- Closes the open ends of the main tubes on a forestry machine's frame and earth-moving shield.
- Mates with: rectangular tube 50 x 90, wall 8, outer corners rounded to 8, cut square.
- It may add no more than 8 mm to the tube's length, and nothing may stand out beyond the tube's sides.
- Load: some of the ends dig in soil, where a stone can press on the closed opening with up to 10 kN.
- Water, mud and manure must stay out of the tube for the machine's life.
- 120 a year.

A plastic plug would be the cheap answer, but it would not survive a stone or seal for life. I weld on a plate.

The tube's opening is 34 x 74 inside its walls. A stone presses on one spot of it, not on the whole. At the middle of a plate 5 mm thick, held along its edges, 10 kN gives about 10 000/5² = 400 MPa at the long edges, so S355 yields a little at the surface. It does not give way: its plastic moment is 355 x 5²/4 = 2220 Nmm per mm of width, and a stone needs 2π x 2220 = 13.9 kN to push it in even if the edges could turn, and twice that with the edges held. A stone may leave a slight dent, but the tube stays shut, and 5 mm stays within the 8 mm allowed.

The outline is the tube's own, 50 x 90 with corners of 8, so no edge catches and the weld can follow the seam all the way round. Square edges would leave the weld no groove: its bead would stand out beyond the tube's sides, and grinding it off would take most of the seal with it. So the plate has a bevel of 3 x 45° all round the face that meets the tube; the weld fills it and is then ground flush. Inside the bevel the plate still bears on 5 mm of the tube's 8 mm wall. The plate is laser cut, which gives the rounded corners at no extra work, and has no holes; the bevel is ground on afterwards. One size serves every end.

CAD program (build123d, mm):

```python
"""Beam cap."""

import math
from build123d import *

BEAM = (50, 90, 8)
CAP = 5
BEVEL = 3  # room for the weld, which is ground flush
LEFT = (1, 0, 0)
REAR = (0, 1, 0)
UP = (0, 0, 1)


def mid(size, at=0):
    return at - size / 2, at + size / 2


def outline(*corners):
    """A polygon; a third number rounds that corner."""
    points, runs = [Vector(c[0], c[1]) for c in corners], []
    for k, (p, c) in enumerate(zip(points, corners)):
        back, on = (points[k - 1] - p).normalized(), (points[(k + 1) % len(points)] - p).normalized()
        r, half = c[2] if len(c) > 2 else 0, math.radians(back.get_angle(on)) / 2
        lead = r / math.tan(half)
        runs.append((p + back * lead, p + (back + on).normalized() * (r / math.sin(half) - r), p + on * lead) if r else (p, None, p))
    edges = []
    for (start, crown, end), following in zip(runs, runs[1:] + runs[:1]):
        if crown is not None:
            edges.append(Edge.make_three_point_arc(start, crown, end))
        if (following[0] - end).length > 1e-6:
            edges.append(Edge.make_line(end, following[0]))
    return Face(Wire(edges))


def rect(u, v, r=0):
    return outline((u[0], v[0], r), (u[1], v[0], r), (u[1], v[1], r), (u[0], v[1], r))


def prism(axis, along, sketch, mode=Mode.ADD):
    """Extrudes a sketch along an axis. It is drawn in (y, z) for X, (x, z) for Y and (x, y) for Z."""
    way, plane = {"X": (LEFT, Plane.YZ), "Y": (REAR, Plane.XZ), "Z": (UP, Plane.XY)}[axis]
    faces = [Pos(Vector(way) * along[0]) * (plane * f) for f in (sketch if isinstance(sketch, list) else [sketch])]
    extrude(faces, amount=along[1] - along[0], dir=way, mode=mode)


def block(x, y, z, r=0, axis="Z", mode=Mode.ADD):
    along, u, v = {"X": (x, y, z), "Y": (y, x, z), "Z": (z, x, y)}[axis]
    prism(axis, along, rect(u, v, r), mode)


with BuildPart() as p:
    block(mid(BEAM[0]), mid(BEAM[1]), (0, CAP), BEAM[2])
    chamfer(p.edges().group_by(Axis.Z)[0], BEVEL)  # the face z = 0 meets the tube

result = p.part
```
